This part is the last fixed piece of a robot's arm. It encloses the gear that turns the tool, and seals it. The datum is the wrist housing's seat for the drive, z 0, with z toward the tool.

- Housing: a spigot 99.8 mm across runs back from z 0 to a shoulder at z −15.5. Its joint with the drive needs shielding from splashes.
- Gear: fixed ring 90 mm across, ending at z 24; output 70 mm across, turning at up to 400 degrees a second.
- Eight M3 x 35 bolts on an 84 mm circle, first at 22.5°, clamp the gear and must enter the housing by 8 mm. Torque peaks at 56 N m.
- Seal on the output: 76 mm outside, 4 mm wide.
- Tool flange: 80 mm across from z 31 to 46, turning. Tools grip the last 7 mm of its rim.
- A zero mark at 0°.
- Disinfectant and knocks; 200 a year.

Two ends set the shape. At the back, a skirt reaches 15 mm over the housing's spigot, so a splash has to creep along it before it finds the joint. At the front, the ring must surround the flange but leave its rim to the tool. It ends at z 38, which leaves 8 mm free.

From 113 mm the outside tapers to 93 mm between z 22 and 38, which gives the gripper room. The gap round the flange is 0.5 mm.

Polished stainless, turned from hollow bar, needs no coating that knocks could chip. A 3 mm lip lies on the gear's fixed ring, so the gear's bolts hold both and keep 8 mm in the housing. Their 6 mm counterbores run out through the nose, partly open to the flange's gap, because there is no room for a full wall. The seal sits inside their circle, from z 26.5 to 30.5. A half-round notch in the nose marks zero.

CAD program (build123d, mm):

```python
"""Wrist ring."""

import math
from dataclasses import dataclass
from build123d import *

LEAD_IN = 0.5
PILOT_PLAY = 0.06  # added to the diameter of the bore that fits over the gear
CLEAR = {2: 2.2, 3: 3.4, 4: 4.5, 5: 5.5, 6: 6.6, 16: 18}
CAP_HEAD = {2: (3.8, 1.5), 3: (5.5, 2.5), 4: (7, 3), 5: (8.5, 4), 6: (10, 5), 16: (24, 14)}  # ISO 4762: head, key
WASHER = {3: (7, 0.6), 4: (9, 0.8), 5: (10, 1), 6: (12, 1.6)}  # ISO 10673 N, captive on the screws that bear on castings: outside, thickness
DOWEL_L = {3: 12, 4: 16, 5: 16, 6: 20}  # ISO 2338 m6, pressed into H7 holes
SLOT_PLAY, SLOT_RUN = 0.06, 0.8  # the slots that take the dowels of gears and drum are so much wider and longer than the dowel
NOTCH_D, NOTCH_DEPTH = 4, 2  # two notches face each other across each joint at its zero; they give the motor's pole pair, and the encoder the rest


@dataclass(frozen=True)
class Actuator:
    """One frame size. Its z runs toward the output from the face that seats on the link."""
    size: int
    gear_d: float
    gear_pcd: float
    screw: int
    bolt_length: int
    ring_h: float  # the gear's fixed ring
    gear_h: float
    output_d: float
    output_pcd: float
    output_holes: int
    flange_t: float
    frame_d: float
    stator_d: float
    stator_bore: float
    stack: float
    winding: float
    rotor_bore: float
    hub_d: float  # the frame's bearing hub; the yoke's cup reaches over it, and carries the magnets' flux
    shaft_d: float
    bore: float
    bearing_d: float
    bearing_w: float
    oil_seal_d: float
    core_h: float  # the brake's field core
    seal_d: float  # the joint's outer lip seal
    seal_w: float
    key: float  # square, and half sunk in the thin shaft
    key_l: float

    output_z = property(lambda a: a.flange_t + a.gear_h)
    ring_z = property(lambda a: a.flange_t + a.ring_h)
    spline_d = property(lambda a: a.size * 2.54)
    cam_z = property(lambda a: a.output_z - 13)
    cam_pcd = property(lambda a: a.shaft_d + 6)
    cam_pilot = property(lambda a: a.bore + 3 - 0.04)
    hub_back = property(lambda a: -a.stack / 2 - 1)
    bearing_z = property(lambda a: a.hub_back + 1.5)
    spacer_z = property(lambda a: a.bearing_z + a.bearing_w)
    spacer_l = property(lambda a: a.hub_front - a.bearing_w - a.spacer_z)
    hub_front = property(lambda a: a.collar_z - 1)
    collar_d = property(lambda a: a.shaft_d + 14)  # the shaft's collar carries the cam, and the oil seal runs on its rim
    collar_z = property(lambda a: a.cam_z - COLLAR_L)
    oil_seal_z = property(lambda a: a.collar_z + 1)
    seal_rim = property(lambda a: a.oil_seal_z + OIL_SEAL_W + LEAD_IN)  # the frame's front edge
    nose_d = property(lambda a: a.shaft_d + 17)  # the wave generator's land for the gear's front seal
    brake_hub_d = property(lambda a: a.shaft_d + 8)
    stack_front = property(lambda a: MOTOR_FLOOR - 1 - a.winding)
    stack_back = property(lambda a: a.stack_front - a.stack)
    brake_front = property(lambda a: a.stack_back - a.winding - 1.5)
    frame_back = property(lambda a: a.brake_front - BRAKE_STACK)
    brake_back = property(lambda a: a.frame_back - a.core_h)
    board_z = property(lambda a: a.brake_back - BOARD_POST)
    disc_z = property(lambda a: a.board_z - BOARD_T - DISC_GAP)
    back = property(lambda a: a.brake_back - ENCODER_H)
    disc_d = property(lambda a: a.shaft_d + 17)
    lead_r = property(lambda a: max(a.stator_d / 2 - 6.5, (a.disc_d + MOTOR_SOCKET) / 2 + 2))  # the sockets stand 2 clear of the code disc at least
    tie_pcd = property(lambda a: (a.frame_d + a.stator_d) / 2)
    board_r = property(lambda a: a.shaft_d / 2 + 11.5)  # the board's middle line
    liner_d = property(lambda a: a.bore - 1.4)
    liner_slit_l = property(lambda a: a.bore // 4 + 12)
    guide_d = property(lambda a: a.liner_d + 0.3)  # the next link's bore, in which the liner's far end runs
    guide_core = property(lambda a: a.bore - 5)
    seal_z = property(lambda a: a.flange_t + 2)
    seat_ring = property(lambda a: 2.5 * a.screw + 6)  # depth of the link's wall round the pilot
    seat_thread = property(lambda a: max(2 * a.screw + 2, 9))
    cable_hole = property(lambda a: a.bore + 8)
    spot_d = property(lambda a: WASHER[a.screw][0] + 1)
    dowel_l = property(lambda a: DOWEL_L[a.screw])
    dowel_out = property(lambda a: 1.5 * a.screw)  # how far the output's dowels stand into the next link
    clock_out = property(lambda a: (a.dowel_l - a.flange_t) / 2)  # and the dowel through the frame into link and gear
    dowel_slot = property(lambda a: (a.screw + SLOT_RUN, a.screw + SLOT_PLAY))
    output_slot_depth = property(lambda a: a.dowel_out + 0.5)
    clock_slot_depth = property(lambda a: a.clock_out + 0.5)
    clock = property(lambda a: circle_of(a.gear_pcd, [180]))

    @property
    def output_dowels(self):
        """Two dowels between the threads. They back up the screws' grip, and the link fits one way only."""
        return circle_of(self.output_pcd, [way * (90 - 180 / self.output_holes) for way in (1, -1)])

    @property
    def bend_screws(self):
        """The output threads that a bend joint, the waist or a tool flange takes: all twelve at shoulder and elbow, else eight."""
        return circle_of(self.output_pcd, GEAR_BOLTS if self.output_holes == 16 else [30 * k for k in range(12) if k % 3 or self.size < 40])

    @property
    def roll_screws(self):
        """The eight that a roll joint takes: three under the cover, five in the open."""
        step = 360 / self.output_holes
        return circle_of(self.output_pcd, [-step, 0, step, *(180 + k * step for k in range(-2, 3))])


SIZE_20 = Actuator(size=20, gear_d=90, gear_pcd=84, screw=3, bolt_length=30, ring_h=19, gear_h=29, output_d=70, output_pcd=61.4, output_holes=16,
                   flange_t=5, frame_d=76, stator_d=64, stator_bore=49, stack=10, winding=3.5, rotor_bore=41, hub_d=36.5,
                   shaft_d=25, bore=21, bearing_d=32, bearing_w=4, oil_seal_d=44, core_h=8, seal_d=98, seal_w=4, key=2, key_l=20)
MOTOR_FLOOR = 2
OUTPUT_PILOT = 3
BRAKE_STACK = 7
ENCODER_H = 11
BOARD_POST = 1
BOARD_T = 1.6
DISC_GAP = 2.4
COLLAR_L = 10.5
OIL_SEAL_W = 4
MOTOR_SOCKET = 8
GEAR_BOLTS = [22.5 + 45 * k for k in range(8)]
WRIST_RING_D = 113
RING_GAP, RING_SEAL_W, RING_BEVEL = 0.5, 4, 3
RING_WALL, RING_PILOT = 6.5, 3  # the rings are hollow behind a short pilot on the gear
RING_SEAL_D = {20: 76, 25: 92}
RING_LIP = {20: 3, 25: 5}
WRIST_SKIRT, WRIST_SPIGOT_D, WRIST_CONE, WRIST_NOSE, WRIST_NOSE_D = 15, WRIST_RING_D - 2 * RING_WALL, 22, 38, 93
TOOL_D = 80


def polar(radius, angle):
    return radius * math.cos(math.radians(angle)), radius * math.sin(math.radians(angle))


def circle_of(pcd, angles):
    return [polar(pcd / 2, angle) for angle in angles]


def broken(profile):
    """A half section of (r, z) corners; a third number chamfers that corner."""
    out = []
    for before, here, after in zip([profile[-1], *profile], profile, [*profile[1:], profile[0]]):
        if len(here) == 2:
            out.append(here)
            continue
        for other in (before, after):
            share = here[2] / math.dist(here[:2], other[:2])
            out.append((here[0] + (other[0] - here[0]) * share, here[1] + (other[1] - here[1]) * share))
    return out


def turned(profile, plane=Plane.XY, mode=Mode.ADD, rounds=()):
    """Revolves a half section about the plane's normal; rounds: (corner, radius)."""
    with BuildSketch(Plane(plane.origin, x_dir=plane.x_dir, z_dir=-plane.y_dir)) as section:
        with BuildLine():
            Polyline(broken(list(profile)), close=True)
        make_face()
        for corner, radius in rounds:
            fillet(section.vertices().sort_by_distance((*corner, 0))[0], radius)
    revolve(section.sketch, Axis(plane.origin, plane.z_dir), mode=mode)


def drilled(plane, points, d, depth):
    """Holes that go in against the plane's normal."""
    with Locations(plane), Locations(*points):
        Cylinder(d / 2, depth, align=(Align.CENTER, Align.CENTER, Align.MAX), mode=Mode.SUBTRACT)


def zero_notch(plane, point):
    """A half-round notch in the edge of the face that lies in the plane."""
    with Locations(plane), Locations(point):
        Cylinder(NOTCH_D / 2, 2 * NOTCH_DEPTH, mode=Mode.SUBTRACT)


def facing(z, way=1):
    """A plane at height z that keeps x, and looks up or down."""
    return Plane((0, 0, z), x_dir=(1, 0, 0), z_dir=(0, 0, way))


def ring_bore(a, d, front):
    """The inside of a bright ring from its front back: lip seal, shoulder, pilot on the gear, hollow."""
    seal_r, seal_z, pilot = RING_SEAL_D[a.size] / 2, a.output_z - OUTPUT_PILOT - RING_GAP - RING_SEAL_W, (a.gear_d + PILOT_PLAY) / 2
    return [(seal_r, front, 0.3), (seal_r, seal_z), (a.output_d / 2 + 1, seal_z), (a.output_d / 2 + 1, a.ring_z), (pilot, a.ring_z),
            (pilot, a.ring_z - RING_PILOT, LEAD_IN), (d / 2 - RING_WALL, a.ring_z - RING_PILOT)]


def wrist_ring_section():
    a = SIZE_20
    floor = a.output_z - OUTPUT_PILOT - RING_GAP
    return [(WRIST_RING_D / 2, -WRIST_SKIRT, RING_BEVEL), (WRIST_RING_D / 2, WRIST_CONE), (WRIST_NOSE_D / 2, WRIST_NOSE), (TOOL_D / 2 + RING_GAP, WRIST_NOSE, LEAD_IN),
            (TOOL_D / 2 + RING_GAP, floor), *ring_bore(a, WRIST_RING_D, floor), (WRIST_SPIGOT_D / 2, -WRIST_SKIRT, LEAD_IN)]


def ring_notch(section):
    """Radius and height of a ring's outer front edge."""
    return max(section, key=lambda corner: (corner[1], corner[0]))[:2]


a = SIZE_20
section = wrist_ring_section()

bolts, seat = circle_of(a.gear_pcd, GEAR_BOLTS), a.ring_z + RING_LIP[a.size]
with BuildPart() as part:
    turned(section)
    drilled(facing(seat), bolts, CLEAR[a.screw], RING_LIP[a.size])
    drilled(facing(seat + 15), bolts, CAP_HEAD[a.screw][0] + 0.5, 15)
    r, front = ring_notch(section)
    zero_notch(facing(front), (r, 0))

result = part.part
```
